A pool-floor robot steers by a small caster at each end. This part carries the roller and swivels in the body, 100,000 a year.

Heights are from the floor, the rest from the swivel axis. The body's bush has a bore of Ø8.7 at mid-length and runs from 33 to 51 mm high; the bay's roof is at 35 mm. The roller is Ø28 and 9.6 mm long at its hub, on a Ø3 × 16 steel pin, 12 mm behind the axis. Ahead of the axis, two ribs reach down to 27.8 mm. Their inner faces stand 8 mm to either side, 13 to 21 mm forward, turned 1.5° one way and 5° the other. They must limit the swivel.

The part must be able to rise 0.6 mm, stay in when the robot is lifted, and come out by hand for cleaning. Set down nose first and full of water, the robot puts 43 N on the roller. It runs wet, in sand and chlorine.

It has to swivel in water without grease and snap in and out, so I mould it in acetal, with stem, cheeks and stop in one piece.

The stem is Ø8.5. Its shoulder ends at 32.4 mm, which gives the 0.6 mm of rise. With the roller 12 mm behind, 43 N bends the stem by 516 N mm, at most 516 / 28 = 18 MPa where it is slit.

A 3 mm slit splits the top into two legs, 14 mm long up to their 0.55 mm barbs. The barbs are ramped both ways so that a hand can pull the fork out. They are only 3.4 mm wide, and each leg bends in by about 0.5 mm, a strain near 1%. The slit lies along the travel, so a kerb loads the legs in their stiff direction and doesn't close it.

A tail 16 mm wide runs 23 mm forward, past both ribs, and meets them at the set angles. The cheeks are about 2.8 mm thick. Their Ø2.9 holes grip the Ø3 pin.

The model, in build123d:

```python
"""Caster fork."""

import functools
import math
from build123d import *

DRAFT, RIB_DRAFT = 1, 0.6
TRAIL = 12
ROLLER_D = 28
CASTER_AXLE_D = 3
FORK_W, FORK_GAP, FORK_TOP_Z, TAIL_L, TAIL_H = 16, 10.6, 31.8, 23, 7
STEM_D = 8.5
STEM_BARB = 0.55
BUSH_L = 18
BUSH_FLANGE_T = 2
STEM_SLIT_W = 3
STEM_SLIT_L = 14
STEM_BARB_W = 3.4
CASTER_LIFT = 0.6  # each caster can rise so far, so that both main wheels always bear
BAY_Z = 35
ADD = Mode.ADD
CUT = Mode.SUBTRACT


def lean(height, draft=DRAFT):
    """How far a drafted face moves over a height."""
    return abs(height) * math.tan(math.radians(draft))


def outline(*corners, plane=Plane.XY):
    """A closed sketch through corners (x, y) or (x, y, radius)."""
    points = [c[:2] for c in corners]
    if sum(a[0] * b[1] - a[1] * b[0] for a, b in zip(points, points[1:] + points[:1])) < 0:
        points.reverse()
    with BuildSketch(plane) as sketch:
        Polygon(*points, align=None)
        for x, y, *radius in corners:
            if radius and radius[0]:
                fillet(sketch.vertices().sort_by_distance((x, y, 0))[0], radius[0])
    return sketch.sketch


def spun(*corners, arc=360):
    """A body of revolution about Z from corners (r, z); a part of a turn lies evenly about +X."""
    with BuildPart() as body:
        revolve(outline(*corners, plane=Plane.XZ.rotated((0, 0, -arc / 2 if arc < 360 else 7))), Axis.Z, arc)
    return body.part


def post(d, z0, z1, mode=ADD, draft=RIB_DRAFT):
    """A round boss or cored hole at each current location: d across at z0, tapering toward z1."""
    base = Plane((0, 0, z0), z_dir=(0, 0, z1 - z0))
    height = abs(z1 - z0)
    add(Solid.make_cone(d / 2, d / 2 - lean(height, draft), height, base) if draft else Solid.make_cylinder(d / 2, height, base), mode=mode)


def slab(x0, x1, y0, y1, z0, z1, r=0, draft=RIB_DRAFT):
    """A rectangular body of the given size at z0, tapering toward z1."""
    with BuildPart() as body:
        extrude(outline((x0, y0, r), (x1, y0, r), (x1, y1, r), (x0, y1, r), plane=Plane.XY.offset(z0)), z1 - z0, taper=draft)
    return body.part


def pad(*sizes, mode=ADD, **shape):
    """A rib, pad or pocket at each current location."""
    add(slab(*sizes, **shape), mode=mode)


def rod(d, start, end, mode=ADD):
    """A plain round between two points, at each current location."""
    way = Vector(end) - Vector(start)
    add(Solid.make_cylinder(d / 2, way.length, Plane(start, z_dir=way)), mode=mode)


BUSH_Z = BAY_Z - BUSH_FLANGE_T
STEM_CATCH_Z = BUSH_Z + BUSH_L + 0.1


@functools.cache
def fork_room():
    """The gap between the fork's cheeks and the bore of its stem, cored from below."""
    with BuildPart() as room:
        pad(-FORK_GAP / 2 - 0.15, FORK_GAP / 2 + 0.15, -TAIL_L + 2.2, 24, -8, FORK_TOP_Z - 2.5)
        post(3.4, FORK_TOP_Z - 3, STEM_CATCH_Z - STEM_SLIT_L - 1.5)
    return room.part


@functools.cache
def stem_slit():
    """It lies along the travel, so that a kerb bends both legs in their stiff direction."""
    half, root = STEM_SLIT_W / 2, STEM_CATCH_Z - STEM_SLIT_L
    flare = half + lean(40, RIB_DRAFT)
    with BuildPart() as slit:
        extrude(outline((-half, root, 1.2), (half, root, 1.2), (flare, root + 40), (-flare, root + 40), plane=Plane.XZ), STEM_D, both=True)
    return slit.part


@functools.cache
def make_caster_fork():
    """About its stem, standing on the floor, with the roller trailing toward +Y."""
    r, tail_z, axle_z, shoulder, top = STEM_D / 2, FORK_TOP_Z - TAIL_H, ROLLER_D / 2, BUSH_Z - CASTER_LIFT, STEM_CATCH_Z + 5.2
    with BuildPart() as fork:
        side = outline((-TAIL_L, FORK_TOP_Z, 2), (6.5, FORK_TOP_Z, 3), (TRAIL + 7.3, axle_z - 2, 4.4), (TRAIL - 1.3, axle_z - 6.8, 4.4), (0, tail_z, 2), (-TAIL_L, tail_z, 2), plane=Plane.YZ)
        extrude(side, FORK_W / 2, both=True, taper=DRAFT)
        add(spun((0, FORK_TOP_Z - 1), (r + 1.6, FORK_TOP_Z - 1), (r + 1.6, shoulder - 0.05), (r, shoulder), (r, STEM_CATCH_Z),
                 (r + STEM_BARB, STEM_CATCH_Z + 1), (r + STEM_BARB, STEM_CATCH_Z + 1.4), (r - 0.8, top), (0, top)))  # the barb is ramped both ways, so that a hand can pull the caster out
        add(stem_slit(), mode=CUT)
        for way in (1, -1):  # the barbs are narrow, so that each leg gives only 0.5
            add(spun((r, STEM_CATCH_Z), (r + 2, STEM_CATCH_Z), (r + 2, top), (r - 0.2, top)) & slab(-STEM_D, STEM_D, *sorted((way * STEM_BARB_W / 2, way * STEM_D)), STEM_CATCH_Z, top, draft=0), mode=CUT)
        add(fork_room(), mode=CUT)
        rod(CASTER_AXLE_D - 0.1, (-FORK_W, TRAIL, axle_z), (FORK_W, TRAIL, axle_z), CUT)
    return fork.part


result = make_caster_fork()
```
